A window cleaning robot clings to the glass by suction, and this rotor has to make 2.8 kPa at about 5.5 l/s while turning at 20,000 rpm on 16 mN m. Air enters through a 27 mm eye in a separate flat shroud that will be joined to the blades; take the shroud's blade-side face as datum. That face has a groove for each blade, 1.14 mm wide and 0.4 mm deep. A knurled brass bush, 5 mm across with a groove 2 mm wide and 0.3 mm deep at mid-length, is pressed onto the motor shaft with 0.02 mm of interference and runs from 0.5 mm below the datum to 6.9 mm above it. The housing is 75.4 mm across inside, and two screw heads, 5.6 mm wide and 12.5 mm from the axis, come down to 7.8 mm above the datum, and the housing's vanes, from 22.6 mm off the axis outward, to 8.8 mm; the air is damp, and 100,000 are needed a year.

A 72 mm rotor leaves 1.7 mm to the housing. Its rim runs at 0.036 × 2,094 = 75 m/s, and density times speed squared is 6.8 kPa, so it has to turn 41% of that into suction. Nine backward-curved blades, leaving the rim at 46°, should do it; that is to be tested.

The blades are 1.2 mm thick and 5.5 mm high on a 1.4 mm back plate, which ends at 6.9 mm and passes 0.9 mm under the screw heads. Each blade tapers to 1.06 mm at its edge, which enters its groove by 0.1 mm and has a narrow bead that melts when the shroud is welded on ultrasonically.

Glass-filled nylon is stiff and light at this speed. It is moulded round the bush, so the nylon needs no press fit of its own. The bush swells a little when it is pressed onto the shaft, but by less than the 0.02 mm of interference: under 0.02 / 5 = 0.4% strain in the hub, where this nylon breaks at about 3%. At 20,000 rpm balance matters: a rim on the back, 2 mm wide and 1 mm high at the outer edge, gives material to trim without cutting into the plate. It ends at 7.9 mm, 0.9 mm under the vanes. A smaller ring round the bush takes the gate.

CAD program (build123d, mm):

```python
"""Impeller. The datum, the shroud's blade-side face, lies at z = 32.2 (BLADE_Z); z rises toward the back plate."""

from functools import cache
from build123d import *

DRAFT = 1
IMPELLER_R = 36
EYE_R = 13.5
BLADES = 9
BLADE_Z = 32.2
BACK_Z = 37.7
BACK_T = 1.4
WELD_GROOVE = 0.4
BALANCE_RIM = (2, 1)
BUSH_D = 5
BUSH_Z = 31.7
BUSH_L = 7.4
BUSH_GROOVE = (2, 0.3)


def pad(face, z0, z1, mode=Mode.ADD, draft=DRAFT):
    """Flat shapes, true to size at z0 and narrowing toward z1."""
    faces = [Pos(0, 0, z0) * (f if f.normal_at().Z * (z1 - z0) > 0 else -f) for shape in (face if isinstance(face, list) else [face]) for f in shape.faces()]
    add([Solid.extrude_taper(f, Vector(0, 0, z1 - z0), draft) if draft else Solid.extrude(f, (0, 0, z1 - z0)) for f in faces], mode=mode)


def inside_corners(part, z=None):
    """The edges at which two faces meet in a sharp inside corner: all of them, or those that lie level at height z."""
    sides = {}
    for face in part.faces():
        for edge in face.edges():
            if z is None or all(abs((edge @ t).Z - z) < 0.001 for t in (0, 0.5, 1)):
                sides.setdefault(edge, []).append((face.normal_at(edge @ 0.5), edge % 0.5))
    return ShapeList(edge for edge, ((one, way), *others) in sides.items() if others and one.cross(others[0][0]).dot(way) < -0.5)


def outline(points, corner=0, plane=Plane.XY):
    """A closed outline; a third number beside a point is that corner's own radius."""
    with BuildSketch(plane) as s:
        Polygon(*[p[:2] for p in points], align=None)
        for p in points:
            if radius := p[2] if len(p) > 2 else corner:
                fillet(s.vertices().sort_by_distance((*p[:2], 0))[0], radius)
    return s.sketch


def turned(points, mode=Mode.ADD, at=(0, 0)):
    """A section (radius, z) revolved about an upright axis."""
    revolve(Pos(*at) * outline(points, plane=Plane.XZ), Axis((*at, 0), (0, 0, 1)), mode=mode)


def knurled_skin(d, z0, z1):
    """The outside of an insert, from foot to top: two knurled lands and a groove between them."""
    r, (wide, deep), mid = d / 2, BUSH_GROOVE, (z0 + z1) / 2
    return [(r, z0), (r, mid - wide / 2), (r - deep, mid - wide / 2), (r - deep, mid + wide / 2), (r, mid + wide / 2), (r, z1)]


def polar(r, angle):
    return Vector(r, 0).rotate(Axis.Z, angle)


def blade(more=0.0):
    """One backward-curved blade in plan; it leaves the rim at 46 degrees."""
    with BuildSketch() as s:
        SlotArc(Edge.make_three_point_arc(polar(EYE_R + 2, 0), polar(25, -34), polar(IMPELLER_R - 1.4, -52)), 1.2 + 2 * more)
    return s.sketch


def bush_skin():
    return knurled_skin(BUSH_D, BUSH_Z, BUSH_Z + BUSH_L)


@cache
def make_impeller():      # moulded round its bush; the rim on its back is trimmed in balancing
    r, top, (wide, high) = IMPELLER_R, BACK_Z + BACK_T, BALANCE_RIM
    with BuildPart() as one:
        pad(blade(), BACK_Z, BLADE_Z - 0.1, draft=0.7)
        pad(blade(-0.3), BLADE_Z - 0.1, BLADE_Z - WELD_GROOVE, draft=15)      # the weld bead
    with BuildPart() as p:
        turned([*bush_skin()[::-1], (BUSH_D - 0.3, BUSH_Z), (BUSH_D, BACK_Z, 1), (r, BACK_Z), (r - 0.05, top + high), (r - wide, top + high), (r - wide - high, top, 1),
                (BUSH_D + 0.7, top, 0.7), (BUSH_D + 0.6, top + high), (BUSH_D - 1.4, top + high), (BUSH_D - 1.5, top, 0.7)])
        with PolarLocations(0, BLADES):
            add(one.part)
        fillet(inside_corners(p.part, BACK_Z), BACK_T / 2)
    return p.part


result = make_impeller()
```
